Two hinge pins go into every clamp cylinder, 8,000 a year. Each joins a fork to a lug 16.5 mm thick. The fork is 38 mm wide with a 16.6 mm gap. In one place the pin turns in bronze bushes of 12 mm bore, 10 mm long, which start at the gap's faces. In the other it turns in 12 mm reamed steel holes.

An M12 washer, 24 mm across and 2.5 mm thick, lies against each side of the fork. The load is 2.1 kN, reversing with every clamping cycle, among weld spatter and with little grease. The pin must not walk out, and a fitter must be able to free it from either side with pliers. Keep the length within 60 mm.

Strength is no trouble at 12 mm. Shear is 2,100 / (2 × 112) = 9 MPa. Bending between lug and bushes is about 1,050 N × 9.2 mm on 167 mm³, or 58 MPa. Wear matters more, so the pin is C45, hardened and ground to 11.94 mm, a free running fit.

It is a plain length of bright bar with no head, so it goes in from either side and needs no turned shoulder. A 3.2 mm cross hole near each end takes a split pin. The holes are 23.3 mm from the middle. Their inner edges are then at 21.7 mm, just outside the washers at 21.5 mm, and the pin can hardly shift.

At 53 mm long it keeps 1.6 mm of steel beyond each hole. Chamfers of 0.7 mm help it into the bushes.

CAD program (FreeCAD, mm):

```python
"""Pin."""

import FreeCAD as App
import Part
from FreeCAD import Vector

PIN_D = 12
PIN_L, PIN_PLAY, PIN_CHAMFER, COTTER_D, COTTER_Y = 53, 0.06, 0.7, 3.2, 23.3

d, half = PIN_D - PIN_PLAY, PIN_L / 2
pin = Part.makeCylinder(d / 2, PIN_L, Vector(0, -half, 0), Vector(0, 1, 0))
pin = pin.makeChamfer(PIN_CHAMFER, [e for e in pin.Edges if isinstance(e.Curve, Part.Circle)])
for y in (COTTER_Y, -COTTER_Y):
    pin = pin.cut(Part.makeCylinder(COTTER_D / 2, PIN_D, Vector(0, y, -PIN_D / 2)))

result = pin
Part.show(result)
```
